Design the fixed end stop for a robot's forearm joint. A steel tab turns with the joint and must be caught from both sides.

Datum is the joint's axis and the aluminium housing's front face. The seat on that face is 30 mm wide and starts 50.5 mm from the axis; it can be drilled as you need. A cover's wall limits the height to 62.5 mm from the axis. A ring of 41 mm radius turns inside. Its tab reaches 48 mm radius and sweeps the zone 9 to 13 mm in front of the seat.

The tab meets two bought polyurethane pads, 8 mm radially, 12 mm axially and 5 mm thick, to be bonded to your part. Their outer faces must be radial, 14° either side of the middle. The joint's peak torque is 44 N·m, about 1 kN at the pads. Yearly need: 3,000.

The blow lands nearer the axis than the seat does, so the part is a tee: a head on the seat and a nose reaching inward between the pads.

It is laser cut from 15 mm S355, because one thickness serves both. The pads then span 3 to 15 mm in front of the seat and cover the tab's zone. The nose starts at 42 mm radius, 1 mm clear of the ring. Its flanks are set back 5 mm from the 14° lines, so the bonded pads' faces come out radial.

The head is 11 × 30 mm and ends at 61.5 mm, under the cover. A 6 mm dowel takes the shear: 1,000 N / 28.3 mm² = 35 MPa. Two M5 screws, 19 mm apart, clamp the head and resist its turning about the dowel. These holes are drilled and reamed in a jig after cutting, and the part is zinc plated.

CAD program (OpenSCAD, mm):

```openscad
// Roll stop.

$fn = 96;

CLEARANCE = 5.5;  // M5
GUIDE_PIN = 6;
STOP_PAD_THICK = 5;
STOP_RING = 82;
// its head, upward from axis 4; half the arc over its pads
ROLL_STOP = [50.5, -15, 61.5, 15];
ROLL_STOP_THICK = 15;
ROLL_STOP_ARC = 14;
ROLL_STOP_BOLTS = [[56, 9.5], [56, -9.5]];
ROLL_STOP_PIN = [55, 0];

eps = 1;


// The outline of a rectangle with round corners.
module rect(x0, y0, x1, y1, r) {
    translate([x0 + r, y0 + r])
        offset(r = r)
            square([x1 - x0 - 2 * r, y1 - y0 - 2 * r]);
}


// The two ends of a stop that lies about the x axis. They are set back, so that the faces of the pads are radial.
module roll_stop_ends() {
    for (side = [0, 1])
        mirror([0, side])
            rotate(ROLL_STOP_ARC)
                translate([0, -STOP_PAD_THICK])
                    square([80, 30]);
}


// The nose runs on into the head by eps.
module nose() {
    x0 = STOP_RING / 2 + 1;
    difference() {
        translate([x0, ROLL_STOP[1]])
            square([ROLL_STOP[0] - x0 + eps, ROLL_STOP[3] - ROLL_STOP[1]]);
        roll_stop_ends();
    }
}


// A tee: its head is pinned and screwed to the elbow housing, and its nose stands in the way of the stop ring's tab.
module roll_stop_blank() {
    linear_extrude(ROLL_STOP_THICK)
        union() {
            nose();
            rect(ROLL_STOP[0], ROLL_STOP[1], ROLL_STOP[2], ROLL_STOP[3], 3);
        }
}


module roll_stop_cuts() {
    // clearance for M5
    for (spot = ROLL_STOP_BOLTS)
        translate([spot[0], spot[1], -eps])
            cylinder(d = CLEARANCE, h = ROLL_STOP_THICK + 2 * eps);

    // dowel holes
    translate([ROLL_STOP_PIN[0], ROLL_STOP_PIN[1], -eps])
        cylinder(d = GUIDE_PIN, h = ROLL_STOP_THICK + 2 * eps);
}


difference() {
    roll_stop_blank();
    roll_stop_cuts();
}
```
